A robot feels its surroundings with whiskers, and this is the front one on each side's three rows, so six are needed a year, plus breakages. The root is bonded in a round socket of 2.2 mm bore and 6 mm depth, which tips on a soft mount; a sensor below reads the tipping. The whisker must feel things 150 mm from the socket's mouth. It is swept through 60° at up to 5 Hz, brushes along walls and floor, and should bend rather than snap when the robot runs into something, indoors.

A natural whisker is stiff at the root and fine at the tip, and this one copies that. It tapers from 2 mm to 1 mm, which cuts the bending stiffness to a sixteenth at the tip, so the tip gives way first and the root passes the bend on to the sensor.

The free length is 160 mm, so at 150 the last 10 mm can still drag along a surface. Even a plain 2 mm rod of this length would push back with only about 1 mN for each millimetre of deflection.

It is printed in ABS, lying down, so that the strands run along it. Standing, each layer would be a place to snap. The taper leans to one side: the tip's centre is 0.5 mm off, which makes the lower edge one straight line on the printer's bed. The root is a plain 2 mm rod, 6 mm long, with 0.1 mm all round for adhesive.

The model, in build123d:

```python
"""Whisker 160. Along z."""

from build123d import *

WHISKERS = (160, 190, 220)
ROOT_L = 6
WHISKER_D = 2
TIP_D = 1
STAND = (Align.CENTER, Align.CENTER, Align.MIN)
Z = Vector(0, 0, 1)


def aim(at, way, across=None):
    """The place at a point whose z axis points that way."""
    return Plane(at, x_dir=across, z_dir=way).location


def rod(d, at, way, length, mode=Mode.ADD):
    with Locations(aim(at, way)):
        Cylinder(d / 2, length, align=STAND, mode=mode)


length = WHISKERS[0]
root = ROOT_L

with BuildPart() as whisker:
    rod(WHISKER_D, (0, 0, 0), -Z, root)
    with BuildSketch():
        Circle(WHISKER_D / 2)
    with BuildSketch(Plane((0, (TIP_D - WHISKER_D) / 2, length))):  # the taper leans to one side, so that it prints lying flat
        Circle(TIP_D / 2)
    loft()

result = whisker.part
```
